Please design the hollow underside of the swept-back crest on a ball-shaped robot's removable cap. It closes the rear between the cap and the dark band below, and stays with the cap when that is lifted.

Datum: the ball's centre; t runs along a plane that rises 18° to the rear, n is square to it. The cap is ABS, 2 mm thick, and ends in the plane n 28, where its outline is 38.4 mm to each side and reaches t 59. Three ribs on it hang 1.2 mm lower; their outer edges are at about t 55.5 in the middle, and 29 mm to each side at t 30. The band's skin has radius 47.5, and its top edge runs through (t, n) 9, 27.6; 21.4, 20.7; 33.4, 15.4; 45.8, 11.4.

The cap's legs and two leads need the space inside. It is lifted by this edge, indoors. Yearly need: 100,000.

Since it stays on the cap for good, I join the two with solvent cement, and that calls for the same plastic: ABS, injection moulded.

The outside starts near the ball's skin at the band and sweeps out to t 59 at the cap's rim, so the two surfaces run into each other. The lower edge follows the band's curve. The inside runs about 2 mm behind the outside and leaves the middle free for legs and leads.

In plan the piece is a C, open to the front. The core can therefore leave forward and the cavity to the rear, although the wall overhangs.

At the top the wall meets the cap on a flat land, about 3 mm wide at the rear because the wall slopes there. The cap's wall covers a little over 2 mm of it, and that gives the cement its area. The three ribs fit just inside this edge and centre the piece, so it needs no clips of its own. They don't stop it from slipping to the rear, so a jig holds it flush with the cap's rim until the cement has set.

The model, in FreeCAD:

```python
"""Crest. The hollow underside of the cap's crest; it is a piece of its own, cemented on, since no core could leave cap and crest in one.
The origin lies 39 mm under the ball's centre; z points up and x level to the rear."""

import math
import FreeCAD as App
import Part
from FreeCAD import Vector

CENTRE_Z = 39
SPLIT_TILT = 18
CENTRE = Vector(0, 0, CENTRE_Z)
SPLIT = App.Placement(CENTRE, App.Rotation(Vector(0, 1, 0), -SPLIT_TILT))  # t runs along its x axis, n along its normal
UPPER_SEAM = [(-52, 67), (-37, 70), (-24, 71.5), (-12, 70.7), (0, 68), (14, 65.3), (27, 64), (40, 64), (64, 65)]
CREST_EDGE = 28
CAP_ROWS = [(CREST_EDGE, 38.4, 38.4, 59, 1.85), (30, 36.8, 36.9, 58.7, 1.85), (32.5, 34.6, 34.8, 56.6, 1.87), (36, 31, 31.4, 49.5, 1.9), (40.5, 25.2, 25.7, 37.5, 1.95),
            (44, 20, 20, 26.7, 2), (47, 13.5, 13, 16.6, 2), (48.6, 7.6, 7.3, 8.8, 2), (49.2, 3.4, 3.3, 3.8, 2), (49.35, 0.8, 0.8, 0.9, 2)]
CREST_ROWS = [(8, 46.8, 46.8, 46.8, 2), (11, 46.2, 46.2, 46.2, 2), (14, 45.4, 45.4, 45.6, 1.98), (17, 44.4, 44.4, 46, 1.93), (20, 43.1, 43.1, 47.6, 1.88),
              (23, 41.6, 41.6, 50.8, 1.85), (25.3, 40.2, 40.2, 55, 1.85), (26.8, 39.2, 39.2, 57.8, 1.85), CAP_ROWS[0]]
CREST_ROOM_ROWS = [(7, 45, 45, 45, 2), (11, 44.2, 44.2, 44.2, 2), (15, 43, 43, 43.6, 1.97), (19, 41.4, 41.4, 44.7, 1.9), (23, 39.4, 39.4, 47.9, 1.85),
                   (26, 37.5, 37.5, 52.6, 1.85), (29, 35.3, 35.3, 57.6, 1.85)]


def under(seam):
    """All that lies under a seam."""
    points = [Vector(x, 0, z) for x, z in seam]
    line = Part.BSplineCurve()
    line.interpolate(points)
    rest = Part.makePolygon([points[-1], Vector(seam[-1][0], 0, -60), Vector(seam[0][0], 0, -60), points[0]])
    side = Part.Face(Part.Wire([line.toShape()] + rest.Edges))
    return side.extrude(Vector(0, -70, 0)).fuse(side.extrude(Vector(0, 70, 0)))


def oval(z, x0, x1, y0, y1, fullness=(2, 2), widest=None, count=32):
    """A closed outline at height z, widest at x = widest. Fullness, front and rear: 2 is an ellipse, 4 nearly square."""
    xm, ym, points = (x0 + x1) / 2 if widest is None else widest, (y0 + y1) / 2, []
    for k in range(count):
        c, s = math.cos(k * math.tau / count), math.sin(k * math.tau / count)
        n = fullness[c > 0]
        r = (abs(c) ** n + abs(s) ** n) ** (-1 / n)
        points.append(Vector(xm + r * c * (x1 - xm if c > 0 else xm - x0), ym + r * s * (y1 - ym), z))
    curve = Part.BSplineCurve()
    curve.interpolate(Points=points, PeriodicFlag=True, Parameters=[float(k) for k in range(count + 1)])
    return Part.Wire([curve.toShape()])


def even(rows, count):
    """Rows at even steps, on curves that pass through the given ones without overshooting them."""
    steps = [math.hypot(b[0] - a[0], max(abs(v - u) for u, v in zip(a[1:], b[1:]))) for a, b in zip(rows, rows[1:])]
    rates = [[(v - u) / h for u, v in zip(a, b)] for a, b, h in zip(rows, rows[1:], steps)]
    slopes = [rates[0], *([2 * p * q / (p + q) if p * q > 0 else 0 for p, q in zip(a, b)] for a, b in zip(rates, rates[1:])), rates[-1]]
    out = []
    for i in range(count):
        s, k = i * sum(steps) / (count - 1), 0
        while k < len(steps) - 1 and s > steps[k]:
            s, k = s - steps[k], k + 1
        t, h = s / steps[k], steps[k]
        out.append([(1 + 2 * t) * (1 - t) ** 2 * a + t * (1 - t) ** 2 * h * p + t * t * (3 - 2 * t) * b + t * t * (t - 1) * h * q
                    for a, b, p, q in zip(rows[k], rows[k + 1], slopes[k], slopes[k + 1])])
    return out


def head(rows):
    """A smooth body through rows of the cap or crest."""
    outlines = [oval(z, -front, rear, -half, half, (2, n), 0).transformed(SPLIT.toMatrix()) for z, front, half, rear, n in even(rows, 14)]
    return Part.makeLoft(outlines, True, False, False, 8)


crest = head(CREST_ROWS)
crest = crest.cut(under(UPPER_SEAM))
crest = crest.cut(head(CREST_ROOM_ROWS))

result = crest
Part.show(result)
```
